A 950 mm guide rail is screwed to the side of an aluminium beam, and something inside the beam's slot must take its screws. Measure from the rail's seat and the rail's middle.

The slot has a 6.2 mm mouth through a 3 mm lip. Behind the lip it is 12.6 mm wide and 7 mm deep, and it is open at the beam's ends until the end housings go on. Sixteen M5 screws come through the rail at 60 mm pitch, centred on its length, and reach 9 mm below the seat. Each is tightened to about 5 kN. The rail's working load is small beside that.

The place is indoors, in damp overspray, and can't be reached after assembly. We need 160 a year.

Sixteen loose nuts would each have to be found through the rail's holes. One strip brings all the threads to their pitch in a single push from the beam's end.

It is sawn from 12 x 5 mm flat bar in S235, which leaves 0.6 mm of play across the slot, and it is as long as the rail. The first hole lies 25 mm from the end.

The strip bears on the back of the lip, from 3 to 8 mm below the seat. The screws therefore fill all 5 mm of thread and stop 1 mm short of the slot's floor. About 60 mm² of thread shears at 5,000 / 60 = 83 MPa, which mild steel bears. Zinc plating protects it from the damp.

CAD program (CadQuery, mm):

```python
"""Base nut strip. Z points toward the rail, and z = 0 is the face that bears on the lip, 3 mm below the rail's seat; x = 0 is the rail's middle."""

import cadquery as cq

M5 = 5
RAIL_PITCH = 60
BASE_RAIL = 950
RAIL_HOLES = {BASE_RAIL: 16}
STRIP_W, STRIP_T = 12, 5

length = BASE_RAIL

result = (
    cq.Workplane("XY")
    .box(length, STRIP_W, STRIP_T, centered=(True, True, False))
    .translate((0, 0, -STRIP_T))
    .faces(">Z")
    .workplane(origin=(0, 0, 0))
    .rarray(RAIL_PITCH, 1, RAIL_HOLES[length], 1)
    .hole(M5)
)
```
